- Guides the stem of a spring-loaded food valve, stops its lift and backs its spring, while product flows past.
- Datum: the housing's upper flange face.
- Seat: a ledge 38 mm across and 3 mm deep, below the datum. Under it the housing's bore is 34.9 mm; above the datum, gasket and spout have the same bore. The gasket holds the guide down.
- Stem: 5.8 mm, moving 9 mm.
- Spring: 12 mm outside, 28 mm long when free and 20 mm fitted. It bears on the guide 6 mm below the datum.
- The valve's 9.6 mm shoulder stops against that same level, inside the spring.
- Load: thick paste can drag the open valve upwards with up to 440 N.
- Taken out and washed by hand; staff refit it in a hurry.
- 200 a year.

Someone in a hurry will fit this upside down, so both sides are alike: a hub with a spring pocket at each end, 12.6 mm wide and 3 mm deep. Acetal lets the steel stem slide without grease, and is turned from bar without a mould.

The 37.8 mm rim is 3 mm thick and fills the ledge. Once the spout is off, the spring, 8 mm shorter than when free, lifts the guide out of its seat.

Three vanes, 6 mm wide, join hub and ring and leave the rest open to the flow. They are 9 mm deep, because the paste's drag bends them: 147 N each over 7 mm gives about 13 N/mm². The 34 mm ring is as deep as the vanes, and spreads their load round the gasket instead of pressing at three points.

The stem's 6 mm hole is 9 mm long. Window corners have 2.2 mm radii for washing.

The model, in FreeCAD:

```python
"""Stem guide, the same either way up. The spout's gasket holds its rim on the ledge; with the spout off, the spring lifts it out.
Its deep vanes and ring carry the paste's drag on the open valve, and spread it evenly round the gasket.
The origin is on the axis at the middle of the rim, 1.5 mm below the housing's upper flange face; z points up, to the spout"""

import FreeCAD as App
import Part
from FreeCAD import Vector

Z = Vector(0, 0, 1)
ORIGIN = Vector(0, 0, 0)
EDGE = 0.3  # chamfer on machined edges
STEM_D = 6
GUIDE_D = 38
GUIDE_PLAY = 0.2
GUIDE_RIM = 3
GUIDE_H = 6
GUIDE_HUB, GUIDE_WINDOW, GUIDE_RING, VANES, VANE_W = 16, 31, 34, 3, 6
SPRING_D = 12
POCKET_D, POCKET_H = SPRING_D + 0.6, 3


def guide_windows():
    bottom = Vector(0, 0, -GUIDE_H)
    ring = Part.makeCylinder(GUIDE_WINDOW / 2, 2 * GUIDE_H, bottom)
    ring = ring.cut(Part.makeCylinder((GUIDE_HUB + 1) / 2, 2 * GUIDE_H, bottom))
    vane = Part.makeBox(GUIDE_WINDOW, VANE_W, 2 * GUIDE_H, Vector(0, -VANE_W / 2, -GUIDE_H))
    for i in range(VANES):
        ring = ring.cut(vane.rotated(ORIGIN, Z, i * 360 / VANES))
    windows = []
    for window in ring.Solids:
        corners = [e for e in window.Edges if e.BoundBox.ZLength > GUIDE_H]
        windows.append(window.makeFillet(2.2, corners))
    return windows


rim_d, floor = GUIDE_D - GUIDE_PLAY, GUIDE_H - GUIDE_RIM / 2
# upper half of the section, from the stem's bore out to the rim
half = [(STEM_D / 2, floor - EDGE), (STEM_D / 2 + EDGE, floor),
        (POCKET_D / 2, floor), (POCKET_D / 2, floor + POCKET_H),
        (GUIDE_HUB / 2, floor + POCKET_H), (GUIDE_HUB / 2, floor),
        (GUIDE_RING / 2 - EDGE, floor), (GUIDE_RING / 2, floor - EDGE), (GUIDE_RING / 2, GUIDE_RIM / 2),
        (rim_d / 2 - EDGE, GUIDE_RIM / 2), (rim_d / 2, GUIDE_RIM / 2 - EDGE)]
section = half + [(r, -z) for r, z in reversed(half)]
profile = Part.makePolygon([Vector(r, 0, z) for r, z in section + section[:1]])
guide = Part.Face(profile).revolve(ORIGIN, Z, 360)
for window in guide_windows():
    guide = guide.cut(window)

result = guide
Part.show(result)
```
